Six keys on a robotic mower's panel need one part that passes a finger's push to the switches and keeps rain off the circuit board beneath. Taking the board's top face over the drive axle as datum (x forward, y left, z up, mm), the switches stand at x -77 and -59, y -20, 0 and 20, and are 1.5 high. The panel's underside is at z 7 and its top at z 10, with an 11.6 hole over each switch, and a wall under it leaves a pocket of 43.7 x 65.7 centred at x -68. The board is screwed up towards the panel and closes the pocket. It works outdoors, and 30,000 are made a year.

One part has to seal, spring back and press switches, so it is a mat pressed from silicone, which stays soft in cold and sun.

The mat is 43.6 × 65.6 mm and drops into the pocket, which centres all six keys. Round its edge a 3 mm wall rises to 4.5 mm, topped by a lip 1.5 mm thick that reaches 7.8 mm when free. The panel is at 7 mm, so lip and wall together are squeezed by 0.8 mm. The wall is twice as thick as the lip and gives less: the lip's 3.3 mm takes about 0.5 mm, some 14%, which is enough for a seal this soft. Water that comes through the key holes stops there.

Each key is 11 mm across at its root, at least 0.3 mm clear of its hole all round, and stands 2 mm proud of the panel. It hangs on a conical web 0.6 mm thick at 45°, which folds under a finger and returns the key. A 3 mm pip under each key ends 0.2 mm above its switch, so the squeezed mat does not hold a switch down.

A flat underside would shut in about 430 mm³ of air under each key. A push of 0.5 mm would squeeze that by a seventh, which adds about 2 N to the finger's load, and air that leaked out would then suck at the key as it returns. So two channels 2 mm wide and 0.5 mm deep run the length of the underside, each through a row of three hollows and out under the wall at both ends to the mat's edge, which the lip keeps dry. There the pocket's wall stops 0.5 mm above the board and lets the air into the housing; at the middle of each side a screw boss would block the way. Above each channel 4 mm of the mat's wall still backs the lip.

The part in CadQuery (millimetres):

```python
"""Keypad. A silicone mat on the panel board; the lip on its wall is squeezed by about 14% against the console, the panel above the board. Each key stands on a thin web, with a pip over its switch and a channel underneath for its air."""

import math
import cadquery as cq

WALL = 3
CONSOLE_Z = 258
KEYS, KEY_D, KEYPAD = [(x, y) for x in (-77, -59) for y in (-20, 0, 20)], 11, (-68, 43.6, 65.6)  # a wall under the console locates the mat
SWITCH_HEIGHT = 1.5
SWITCH_GAP = 0.2
PANEL_Z = 248


def oblong(top, grow=0.0):
    """The mat's outline with round corners, grown by an offset and drawn up to a height."""
    return (
        cq.Workplane("XY", origin=(x, 0, 0))
        .rect(size[0] + 2 * grow, size[1] + 2 * grow)
        .extrude(top)
        .edges("|Z")
        .fillet(4 + grow)
    )


def turned(*points):
    """A half section (radius, height) revolved about z."""
    return cq.Workplane("XZ").polyline(points).close().revolve(360, (0, 0), (0, 1))


def at_keys(solid):
    return cq.Workplane("XY").pushPoints(KEYS).eachpoint(lambda loc: solid.val().moved(loc))


x, size, gap, pip = KEYPAD[0], KEYPAD[1:], CONSOLE_Z - WALL - PANEL_Z, SWITCH_HEIGHT + SWITCH_GAP
key_top = gap + WALL + 2
key_top_r = KEY_D / 2 - (key_top - 3.75) * math.tan(math.radians(1))

key = (
    turned((0, 1.2), (KEY_D / 2 + 2.55, 1.2), (KEY_D / 2, 3.75), (key_top_r, key_top), (0, key_top))
    .faces(">Z")
    .edges()
    .fillet(1.5)
)
hollow = turned((0, 0), (7.25, 0), (7.2, 1.2), (5.2, 3.2), (1.7, 3.2), (1.5, pip), (0, pip))

part = oblong(1.2)
for outer, inner, top in ((0, -3, gap - 2.5), (-0.75, -2.25, gap + 0.8)):
    part = part.union(oblong(top, outer).cut(oblong(top, inner)))
part = part.union(at_keys(key)).cut(at_keys(hollow))

# air channels, open at both ends, clear of the panel's screw bosses
channels = (
    cq.Workplane("XY")
    .pushPoints([(row, 0) for row in sorted({key[0] for key in KEYS})])
    .rect(2, size[1] + 2)
    .extrude(0.5)
)

result = part.cut(channels)
```
